This part closes the column of a bag palletizer and carries its lift drive; positions are x forward, y left from the slew axis, in mm. Below it lie the column (front face at x 150), its flange (x −110 to 160, y ±157) with M12 screws at x −60 and 117, y ±141, 8 mm dowels at 25, ±141, and 20 mm guide rods at 25, ±88, while buffers hang at 202, ±100 (M8) and 104, ±78 (M10) and a cover frame at x 233, y ±12 and ±130 (M5). On top stand a gearbox over x 68 to 240, y 40 to 160, with M10 threads at x 94 and 214, y 55 and 145, and a bearing stand with M8 threads at x 170 and 194, y −41; two 23 mm wide chains pass at x 102 and 206, y ±17, pulling down with 0.8 kN at the rear and 3.2 kN in front, leads need a 45 mm grommet at −50, −50, and an M5 earth screw goes at −50, 28.

Everything here is a hole in one flat piece, so I laser-cut it from 15 mm S235 and cut the small and fitting holes in a jig. The plate is 358 x 322 mm and reaches 88 mm ahead of the flange to carry the front buffers and the cover frame.

The chains' pull centres on x 185, 35 mm ahead of the column's front face. That is 4 kN x 35 mm = 140 Nm on the 262 x 15 mm left beside the chains' slot, about 14 MPa, so the plate hardly bends. One slot of 132 x 60 mm passes both chains, up and down.

The gearbox is screwed on from below with countersunk M10, because one of its screws lies over the flange and a head would stand in the way. The flange screw at 117, 141 lies under the gearbox, where no nut fits; that hole is tapped M12 and the other three are clear. The dowel holes are reamed through plate and flange bolted together. Both faces' edges are chamfered 0.5 mm.

The part in CadQuery (millimetres):

```python
"""Head plate."""

import cadquery as cq

DOWN = (0, 0, -1)
FORE = (1, 0, 0)
SIDES = (-1, 1)


def corners(x, y, at=(0, 0)):
    return [(at[0] + i * x, at[1] + j * y) for i in SIDES for j in SIDES]


CLEAR = {3: 3.4, 4: 4.5, 5: 5.5, 6: 6.6, 8: 9, 10: 11, 12: 13.5, 20: 22}
FLAT_HEAD_D = 22.4  # head of an ISO 10642 M10
LEAD_IN = 0.5
EDGE_BREAK = 0.5
HEAD_EARTH = (-50, 28)
COLUMN_X = 25
GROMMET_D = 45
HEAD_T = 15
HEAD_X = (-110, 248)
HEAD_W = (-157, 165)
HEAD_BOLT_Y = 141
HEAD_BOLTS = [(x, s * HEAD_BOLT_Y) for x in (-60, 117) for s in SIDES]
HEAD_DOWELS = [(COLUMN_X, s * HEAD_BOLT_Y) for s in SIDES]
SHAFT_X = 154
GEARBOX_Y = 100
GEARBOX_FEET = corners(60, 45)
CHAIN_SLOT = (132, 60)
CHEEK_T = 20
CHEEK_Y = -31
CHEEK_SCREWS = (16, 40)  # ahead of the column, where a key reaches them
HEAD_EXIT = (-50, -50)
HEAD_BUFFERS = [(202, s * 100) for s in SIDES]
WEIGHT_BUFFERS = [(104, s * 78) for s in SIDES]
ROD_HOLE_D = 20.5
ROD_X = 25
ROD_Y = 88
BELLOWS_X = 221
BELLOWS_DEPTH = 24
FRAME_SCREW_YS = (130, 12)


def from_below(points):
    """The same points on the underside's workplane, whose y runs the other way."""
    return [(x, -y) for x, y in points]


RODS = [(ROD_X, s * ROD_Y) for s in SIDES]
GEARBOX_BOLTS = [(SHAFT_X + x, GEARBOX_Y + y) for x, y in GEARBOX_FEET]
HEAD_NUTS, HEAD_SCREW = HEAD_BOLTS[:-1], HEAD_BOLTS[-1]  # the last lies under the gearbox, and goes into a thread
CHEEK_FEET = [(SHAFT_X + x, CHEEK_Y - CHEEK_T / 2) for x in CHEEK_SCREWS]
FRAME_SCREWS = [(BELLOWS_X + BELLOWS_DEPTH / 2, s * y) for y in FRAME_SCREW_YS for s in SIDES]

top = cq.Workplane("XY", origin=(0, 0, HEAD_T))
underside = cq.Workplane(cq.Plane(origin=(0, 0, 0), xDir=FORE, normal=DOWN))

chain_slot = (
    cq.Workplane("XY", origin=(SHAFT_X, 0, 0))
    .box(*CHAIN_SLOT, HEAD_T, centered=(True, True, False))
    .edges("|Z")
    .fillet(8)
)

plate = (
    cq.Workplane("XY", origin=(sum(HEAD_X) / 2, sum(HEAD_W) / 2, 0))
    .box(HEAD_X[1] - HEAD_X[0], HEAD_W[1] - HEAD_W[0], HEAD_T, centered=(True, True, False))
    .edges("|Z")
    .fillet(8)
    .cut(chain_slot)
    .faces("|Z")
    .edges()
    .chamfer(EDGE_BREAK)
)

# Fitting holes with chamfered mouths, and the gearbox's countersunk screws
plate = (
    plate.copyWorkplane(underside)
    .pushPoints(from_below(RODS))
    .cskHole(ROD_HOLE_D, ROD_HOLE_D + 2 * LEAD_IN, 90)
    .pushPoints(from_below(HEAD_DOWELS))
    .cskHole(8, 8 + 2 * LEAD_IN, 90)
    .pushPoints(from_below(GEARBOX_BOLTS))
    .cskHole(CLEAR[10], FLAT_HEAD_D, 90)
)

plate = (
    plate.copyWorkplane(top)
    .pushPoints(RODS)
    .cskHole(ROD_HOLE_D, ROD_HOLE_D + 2 * LEAD_IN, 90)
    .pushPoints([HEAD_EXIT])
    .hole(GROMMET_D)
    .pushPoints(HEAD_NUTS)
    .hole(CLEAR[12])
    .pushPoints([HEAD_SCREW])
    .hole(12)
    .pushPoints(CHEEK_FEET)
    .hole(CLEAR[8])
    .pushPoints(HEAD_BUFFERS)
    .hole(8)
    .pushPoints(WEIGHT_BUFFERS)
    .hole(10)
    .pushPoints([*FRAME_SCREWS, HEAD_EARTH])
    .hole(5)
)

result = plate
```
